- Covers the air cylinder that lifts a soldering iron, and supports the spring that sets the tip's pressure.
- Datum: the base plate's rear face and lower edge, and the slide's centreline. The plate is 118 high and runs from -20 to +22 across.
- Base threads, M3: (-14, 24), (6, 24) and (-14, 106), across and up.
- Cylinder: from -16 to +8 across, 38 to 76 up, 16 deep, with a switch 3 deeper.
- Lifting finger: 4 thick, from -7 to +18.6 across, 13 deep. Its underside travels from 82 to 98 up.
- Spring: 6.5 outside, axis 15 across and 8 back, pushing up on the finger; 0.08 N/mm. The setting must change by 1.6 N, from below, with an M8 x 12 set screw.
- Hose fitting, M8 x 0.75: left side, 11 up. Cable socket, the same thread: right side, 107 up.
- Warm air and flux rise from the iron. 150 a year.

Two threads in thin walls and a third in a narrow column, close to a hot iron, decide for metal. The cover is milled from 6061 as a tray open toward the base, and painted.

It is 42 x 118 x 22, with side walls of 3, a roof of 5 and a back of 2. A 3 mm wall gives the M8 x 0.75 fitting four turns. The cavity's corners have a 3.2 radius for the cutter. The finger passes the right wall with only 0.4 of room, and the play of the cover's screw holes can take 0.2 of that. So the cover is pushed to the right while its screws are tightened, and the finger is then tried over its whole travel.

The spring needs a straight guide, because it is long and soft. A column beside the cylinder, 1 clear of it, holds a 6.8 bore from below. The column stops 64 up, 18 under the finger's lowest place.

A change of 1.6 N at 0.08 N/mm is 20 of screw travel. With the screw's own 12, that makes 32 of M8 thread at the bore's lower end. At least 2 of wall stays round it.

Three bosses stand where the base has its threads, and the lower right one merges with the column. The screw heads are sunk 3 into the back.

The model, in FreeCAD:

```python
"""Slide cover. x runs across from the slide's centreline, y to the back, z up; the base plate's rear face lies at y = 36, its lower edge at z = 88."""

import math

import FreeCAD as App
import Part
from FreeCAD import Vector

UP, LEFT, RIGHT, FRONT, BACK = (Vector(*v) for v in ((0, 0, 1), (-1, 0, 0), (1, 0, 0), (0, -1, 0), (0, 1, 0)))
CLEAR = {3: 3.4, 4: 4.5, 5: 5.5, 6: 6.6, 8: 9}
SINK = {3: 6, 4: 8, 5: 9.5, 6: 11, 8: 14}
BASE_BACK = 36
BASE_LOW = 88
BASE_TOP = 206
SLIDE_COVER_SCREWS = [(-14, 112), (6, 112), (-14, 194)]
SLIDE_COVER_BACK = 58
SLIDE_WALL, SLIDE_ROOF = 3, 5
CYLINDER_Y = 44
SPRING_X = 15
SPRING_LEDGE = 152
SPRING_BORE = (6.8, 67.5)
SETTING_THREAD = 32
FITTING = (46, 99)
SLIDE_PLUG = (47, 195)


def drill(body, points, way, d, depth):
    for point in points:
        body = body.cut(Part.makeCylinder(d / 2, depth, Vector(*point), way))
    return body


def counterbore(body, points, way, size, sink, depth):
    body = drill(body, points, way, CLEAR[size], depth)
    return drill(body, points, way, SINK[size], sink)


def shape(outline, y):
    """A face at y through square corners (x, z, radius)."""
    corners = [Vector(x, y, z) for x, z, _ in outline]
    arcs = []
    for i, (_, _, radius) in enumerate(outline):
        corner = corners[i]
        before = (corners[i - 1] - corner).normalize() * radius
        after = (corners[(i + 1) % len(corners)] - corner).normalize() * radius
        middle = corner + (before + after) * (1 - math.sqrt(0.5))
        arcs.append((corner + before, middle, corner + after))
    edges = []
    for i, arc in enumerate(arcs):
        edges.append(Part.LineSegment(arcs[i - 1][2], arc[0]).toShape())
        edges.append(Part.Arc(*arc).toShape())
    return Part.Face(Part.Wire(edges))


def rectangle(u0, u1, v0, v1, radius):
    return [(u0, v0, radius), (u1, v0, radius), (u1, v1, radius), (u0, v1, radius)]


def along_y(outline, y0, y1):
    return shape(outline, y0).extrude(BACK * (y1 - y0))


def on_x(x, points):
    return [(x, y, z) for y, z in points]


def on_y(y, points):
    return [(x, y, z) for x, z in points]


back, (_, lower), (boss_x, _), (_, upper) = SLIDE_COVER_BACK, *SLIDE_COVER_SCREWS
left, right, low, high, r = -20 + SLIDE_WALL, 22 - SLIDE_WALL, BASE_LOW + SLIDE_WALL, BASE_TOP - SLIDE_ROOF, 3.2
pillar = [(boss_x - 4.5, low), (boss_x - 4.5, lower + 4.5), (SPRING_X - 6, lower + 4.5), (SPRING_X - 6, SPRING_LEDGE), (right, SPRING_LEDGE), (right, high)]
bosses = [(left + 7.5, high), (left + 7.5, upper - 4.5), (left, upper - 4.5), (left, lower + 4.5), (left + 7.5, lower + 4.5), (left + 7.5, lower - 4.5), (left, lower - 4.5), (left, low)]

cover = along_y(rectangle(-20, 22, BASE_LOW, BASE_TOP, 2), BASE_BACK, back)
cover = cover.cut(along_y([(x, z, 1 if (x, z) == pillar[3] else r) for x, z in pillar + bosses], BASE_BACK, back - 2))
cover = counterbore(cover, on_y(back, SLIDE_COVER_SCREWS), FRONT, 3, 3, back - BASE_BACK)
cover = drill(cover, [(SPRING_X, CYLINDER_Y, BASE_LOW)], UP, *SPRING_BORE)
cover = drill(cover, [(SPRING_X, CYLINDER_Y, BASE_LOW)], UP, 8, SETTING_THREAD)
cover = drill(cover, on_x(-20, [FITTING]), RIGHT, 8, SLIDE_WALL)  # M8 x 0.75
cover = drill(cover, on_x(22, [SLIDE_PLUG]), LEFT, 8, SLIDE_WALL + r)

result = cover.removeSplitter()
Part.show(result)
```
